The base carries everything in a three-pole 690 V fuse switch and screws to an earthed vertical plate. 20,000 a year.

Datum: X from the middle pole, Y up from the fuses' middle, Z out from the plate.

- Four M8 screws; their heads are earthed.
- Six 4 mm copper contacts lie at Z 21 on X −80, 0 and 80, with tails 52 wide. Each has M5 screws from behind at Y ±60 and ±85, and an M12 bolt at Y ±105 with a head 18 across flats and 7.5 high that must not turn.
- Two covers rest at Z 88, with 4.2 mm screws at X ±40, Y ±85.
- The fuse carrier hinges at Y −107, Z 70, on arms at X ±111.3 to ±115.3 with 10.2 mm bores. At 70 degrees open it lifts off upwards through 7.3 mm gaps.
- There, a lug on each arm strikes forwards at Z 70, Y −69 to −58, X up to ±118.8, with 650 N.
- As the carrier is hung back on, a rim round each arm's hook, also out to X ±118.8, must be led to the pin with its back at Z 63.
- Shut, the carrier's back lies at Z 109 between the fuses, and its own phase walls reach back to Z 91.8 at X ±40.4 to ±42. A finger on each side snaps in at Y 25, Z 82.5. On the right a lock bolt 4.4 mm thick slides out to X 118.7 at Y 83, its front at Z 69.4, and needs a stop before it.
- Heat must escape at the sides.

One moulding has to insulate, locate and hinge, so I use flame-retardant PA6-GF30, injection moulded with slides for the sides.

A 3 mm deck at Z 21 carries the copper, with ribs behind it. Hexagonal pockets 18.5 across flats hold the bolt heads, and ribs 0.2 mm clear of each tail keep the contacts square. The M8 screws sit at the bottom of wells, 18.5 mm wide at the mouth and 16.9 at the floor (room for a 16 mm washer), whose walls rise to Z 88, so live copper never faces an earthed head.

The hinge pins are 10 mm round with a flat that leaves 7 mm. They pass the 7.3 mm gap only close to the open position. Each pin runs between an inner cheek and the side wall.

Two 4 mm ribs a side take the stop lug, and a fifth on the right takes the lock bolt. Shafts from the back let the mould's core form their undersides. Walls between the poles separate the phases, and 2.2 mm slots in the sides let air out.

CAD program (build123d, mm):

```python
"""Base."""

from functools import cache
from math import radians, sqrt, tan
from build123d import *

WALL, DRAFT, PLAY = 2.5, 0.55, 0.2
COVE, SHUT_OFF = 1.25, 3  # radius of inside corners, and the lean of faces on which a mould's halves shut
PILOT = 3.4
PITCH = 80
POLES, BARRIERS, BOTH = (-PITCH, 0, PITCH), (-PITCH / 2, PITCH / 2), (-1, 1)
HALF_W, BASE_END, BASE_NECK, BASE_H, JOG_Z = 124.7, 128, 125, 88, (62, 66)
DECK, DECK_T, SEAM_Z = 21, 3, 16.5
RECESS_X, INNER_X, VENT_PANEL, RECESS_Z = HALF_W - WALL, 119.8, 48, 20.5
VENT_Z, VENT_PITCH, VENT_PAIR, VENT_W, VENT_END, VENT_BREAK = 25, 11.5, 4.4, 2.2, 43, 15
VENT_COUNT, BROKEN_VENTS, EYELETS_Z, EYELET_Y = 10, (0, 6, 7), (24, 62), 5.5
SIDE_BOSSES = [(107, 24.5, 10), (107, 63, 10), (80, 43, 7), (49, 33.5, 7), (117, 72, 7)]  # Y, Z, diameter
SIDE_WINDOWS = [(99, 113, 70, 81), (116.5, 121, 76, 85), (82, 84.5, 75, 79), (86, 88.5, 75, 79), (90.5, 92, 76, 79)]
SWITCH_SEATS = [(51, 58, 54, 68), (60, 73, 68, 75)]
DETENT_Y, DETENT_Z, RIM_NOTCH_Y, RIM_NOTCH = 25, 82.5, 76, 36
MOUNT_Y, MOUNT_HOLE, MOUNT_WELL, COVER_SCREW_Y = 110, 9, 18.5, 85
RIBS_Y, KEY_RIB_Y, KEY_RIB_T = (-72, -47, 0, 47, 72), 102, 3.5
LAP_X, LAP_Y = (39.2, 41.2), 54  # the phase walls of base and carrier pass side by side between the fuses
PIVOT_Y = -107
PIVOT_Z = 70
PIN_D = 10
PIN_FLAT = 2
CHEEK_X = (108, 111.6)
CORNER_Y = -100
RIM_Z = 1.5
RIM_R = 8.5
GUIDE_Y = (-98, -78)
GUIDE_Z = PIVOT_Z + RIM_Z - RIM_R - 2 * PLAY
STOPS_R, STOP_X = (42, 48), (115.7, 118.8)  # a buttressed lug on each arm's tail meets two ribs of the base
JAW_Y = 51
JAW_W = 26
TAIL_W = 52
STUD_Y = 105
NUT_AF = 18
HEAD_H = 7.5
FIX_Y = (60, 85)
FIX_D = 5
JAW_END = JAW_Y + JAW_W
TOP_END = 164
HOLDER_Z = 109
KNOB_Y = 83
SIDE = Plane.YZ
CUT = Mode.SUBTRACT
KEEP = Mode.INTERSECT


def outline(*points):
    face = Face(Wire.make_polygon(points))
    return face if face.normal_at().Z > 0 else Face(Wire.make_polygon(points[::-1]))


def even(*half):
    """An outline that is the same left and right."""
    return outline(*half, *[(-u, v) for u, v in reversed(half) if u])


def rect(u0, u1, v0, v1):
    return outline((u0, v0), (u1, v0), (u1, v1), (u0, v1))


def bar(half, v0, v1, u=0):
    return rect(u - half, u + half, v0, v1)


def tile(u, v, wide, high):
    return bar(wide / 2, v - high / 2, v + high / 2, u)


def disc(u, v, d):
    return Pos(u, v) * Face(Wire.make_circle(d / 2))


def hexagon(u, v, flats):
    return outline(*[Vector(u, v) + Vector(flats / sqrt(3), 0).rotate(Axis.Z, 60 * k) for k in range(6)])


def pad(faces, start, end, plane=Plane.XY, mode=Mode.ADD, draft=DRAFT):
    """Extrudes faces from start to end along the plane's axis; beyond 3 mm they narrow by the draft."""
    way, rise = sum(plane.z_dir), Vector(0, 0, abs(end - start))
    faces = [f for shape in (faces if isinstance(faces, list) else [faces]) for f in shape.faces()]
    solids = [Solid.extrude_taper(f, rise, draft) if draft and rise.Z > 3 else Solid.extrude(f, rise) for f in faces]
    add([plane.offset(way * start) * (s if way * (end - start) > 0 else s.mirror(Plane.XY)) for s in solids], mode=mode)


def flanks(faces, start, end, mode=Mode.ADD, draft=0):
    """The same feature on the left and the right side."""
    for s in BOTH:
        pad(faces, s * start, s * end, SIDE, mode, draft)


def across(face, half=HALF_W, mode=Mode.ADD):
    pad(face, -half, half, SIDE, mode, 0)


def cove(piece, where=lambda middle: True, radius=COVE):
    """Rounds the inside corners that a piece has so far; where picks them by their middles."""
    sides, corners = {}, []
    for face in piece.faces():
        for edge in face.edges():
            normal = face.normal_at(edge @ 0.5)
            if normal.cross(sides.setdefault(edge, normal)).dot(edge % 0.5) < -0.5 and where(edge @ 0.5):
                corners.append(edge)
    fillet(corners, radius)


def base_profile(gap=0):
    return even((BASE_END + gap, 0), (BASE_END - 0.6 + gap, JOG_Z[0]), (BASE_NECK + gap, JOG_Z[1]), (BASE_NECK - 0.3 + gap, BASE_H))


@cache
def base_room():
    with BuildPart() as room:
        pad([bar(INNER_X, -TOP_END, TOP_END), bar(RECESS_X, WALL - VENT_PANEL, VENT_PANEL - WALL)], BASE_H, DECK)
    return room.part


def catch_ribs(grow):
    """Ribs on the side walls: two pairs stop the open carrier, the last takes the lock bolt."""
    places = [(s, PIVOT_Y + r) for s in BOTH for r in STOPS_R] + [(1, KNOB_Y)]
    return [rect(s * (STOP_X[0] - grow), s * (INNER_X + 0.7 + grow), y - 2 - grow, y + 2 + grow) for s, y in places]


def hook_guides(grow):
    return [rect(s * (STOP_X[0] - grow), s * (INNER_X + 0.7 + grow), GUIDE_Y[0] - grow, GUIDE_Y[1] + grow) for s in BOTH]


@cache
def base_hollow():
    with BuildPart() as hollow:
        pad(bar(RECESS_X, WALL - BASE_END, BASE_END - WALL), 0, DECK - DECK_T)
    return hollow.part


@cache
def base_shafts():
    """Shafts from the back to the catch ribs, the hooks' guides and the hinge corners; their open sides lean."""
    lean, roof = tan(radians(SHUT_OFF)), BASE_H - 3
    with BuildPart() as shafts:
        pad([rect(s * (CHEEK_X[0] + 2), s * HALF_W, WALL - BASE_END, GUIDE_Y[1]) for s in BOTH], 0, roof)
        across(outline((-TOP_END, 0), (CORNER_Y + PLAY + lean * roof, 0), (CORNER_Y + PLAY, roof), (-TOP_END, roof)), mode=KEEP)
        for faces, top in ((catch_ribs, PIVOT_Z), (hook_guides, GUIDE_Z - WALL)):
            pad(faces(PLAY + lean * top), 0, top, draft=SHUT_OFF)
        pad(bar(INNER_X + 0.9, -TOP_END, TOP_END), 0, BASE_H, mode=KEEP)
    return shafts.part


@cache
def hinge_windows():
    with BuildPart() as windows:
        flanks(rect(PIVOT_Y - 6.2, PIVOT_Y + 8.2, PIVOT_Z - 0.1, BASE_H - 2.8), RECESS_X, CHEEK_X[0] + 2.4, draft=DRAFT)
    return windows.part


ends = [(x, s) for x in POLES for s in BOTH]
mounts = [(x, s * MOUNT_Y) for x in BARRIERS for s in BOTH]
posts = [(x, s * COVER_SCREW_Y) for x in BARRIERS for s in BOTH]
under = DECK - DECK_T
with BuildPart() as base:
    across(base_profile())
    add(base_room(), mode=CUT)
    add(base_hollow(), mode=CUT)
    # phase walls, and ribs under the deck
    for end, top in ((BASE_NECK, BASE_H), (LAP_Y, HOLDER_Z - 0.6)):
        pad([bar(1.6, -end, end, s * LAP_X[0]) for s in BOTH], DECK, top)
    pad([bar(1.2, 1 - BASE_END, BASE_END - 1, x) for x in BARRIERS] + [tile(0, y, 2 * HALF_W - 2, 2.4) for y in RIBS_Y] + [disc(0, 0, 4.6)], under, 0)
    # insulated wells for four M8 mounting screws, and cored posts for the cover screws
    for end in (0, BASE_H):
        pad([disc(*p, MOUNT_WELL + 5) for p in mounts], DECK, end)
    pad([disc(*p, 13) for p in posts], DECK, BASE_H - 14)
    cove(base, lambda p: p.Z < DECK - 1)  # behind the deck
    cove(base, lambda p: DECK - 1 < p.Z < JOG_Z[0])  # in the bays
    pad([disc(*p, MOUNT_WELL) for p in mounts], BASE_H, 3, mode=CUT)
    pad([disc(*p, MOUNT_HOLE) for p in mounts], 3, 0, mode=CUT)
    pad([disc(*p, 9) for p in posts], BASE_H - 14, BASE_H)
    pad([disc(*p, 8.4) for p in posts], 0, BASE_H - 16.5, mode=CUT)
    pad([disc(*p, PILOT) for p in posts], BASE_H, BASE_H - 13.5, mode=CUT)
    # corner walls; under them, cheeks that guide the arms and carry the pins' inner ends
    pad([rect(s * CHEEK_X[0], s * CHEEK_X[1], -BASE_NECK, -JAW_END - WALL) for s in BOTH], DECK, BASE_H)
    pad([rect(s * (CHEEK_X[0] + 2), s * RECESS_X, 0.3 - BASE_NECK, CORNER_Y) for s in BOTH], BASE_H - 3, BASE_H)
    add(base_shafts(), mode=CUT)
    # pockets for the bolt heads, screw holes and keys for the contacts
    pad([hexagon(x, s * STUD_Y, NUT_AF + 5.5) for x, s in ends], under, DECK - HEAD_H - PLAY - WALL)
    pad([hexagon(x, s * STUD_Y, NUT_AF + 0.5) for x, s in ends], DECK, DECK - HEAD_H - PLAY, mode=CUT)
    pad([disc(x, s * y, FIX_D + 0.5) for x, s in ends for y in FIX_Y], DECK, under, mode=CUT)
    pad([tile(x + k * ((TAIL_W + KEY_RIB_T) / 2 + PLAY), s * KEY_RIB_Y, KEY_RIB_T, 40) for x, s in ends for k in BOTH], DECK, DECK + 3)
    # sunk side panels with accessory bosses
    rim = BASE_H - WALL
    flanks([outline(*[(s * y, z) for y, z in [(VENT_PANEL, RECESS_Z), (BASE_END - 2.7, RECESS_Z), (BASE_END - 3, JOG_Z[0] - 1), (BASE_NECK - WALL, JOG_Z[1] - 1),
                                              (BASE_NECK - WALL, rim), (VENT_PANEL, rim)]]) for s in BOTH], HALF_W, RECESS_X, CUT)
    flanks([disc(s * y, z, d) for y, z, d in SIDE_BOSSES for s in BOTH] + [bar(1, 20, 41, s * SIDE_BOSSES[2][0]) for s in BOTH], RECESS_X, HALF_W)
    flanks([disc(s * y, z, d / 2) for y, z, d in SIDE_BOSSES for s in BOTH], HALF_W, RECESS_X - 0.4, CUT)
    flanks([rect(s * a, s * b, c, d) for a, b, c, d in SWITCH_SEATS for s in BOTH], RECESS_X, RECESS_X - 0.3, CUT)
    flanks([tile(0, SEAM_Z, 2 * TOP_END, 1)] + [tile(s * RIM_NOTCH_Y, BASE_H, RIM_NOTCH, 2) for s in BOTH], HALF_W, HALF_W - 0.8, CUT)
    # side vents and windows
    with BuildSketch(mode=Mode.PRIVATE) as vents:
        for k in range(VENT_COUNT):
            z = VENT_Z + k // 2 * VENT_PITCH + k % 2 * VENT_PAIR
            add(tile(0, z, 2 * VENT_END, VENT_W))
            if k in BROKEN_VENTS:
                add(tile(0, z, 2 * VENT_BREAK, VENT_W), mode=CUT)
        for z in EYELETS_Z:
            add([disc(0, z, 2.5), tile(-EYELET_Y, z, 4, 2.5), tile(EYELET_Y, z, 4, 2.5)])
        with Locations([(s * DETENT_Y, DETENT_Z) for s in BOTH]):
            RectangleRounded(8.5, 4, 1.2)
        add([rect(s * a, s * b, c, d) for a, b, c, d in SIDE_WINDOWS for s in BOTH])
    flanks(vents.sketch, HALF_W, INNER_X - 1, CUT)
    # catch ribs, guides and hinge pins
    pad(catch_ribs(0), PIVOT_Z, BASE_H)
    pad(hook_guides(0), GUIDE_Z - WALL, GUIDE_Z)
    add(hinge_windows(), mode=CUT)
    flanks(disc(PIVOT_Y, PIVOT_Z, PIN_D) & bar(PIN_D, PIVOT_Z - PIN_FLAT, BASE_H, PIVOT_Y), CHEEK_X[0] + 2, RECESS_X, draft=DRAFT)

result = base.part
```
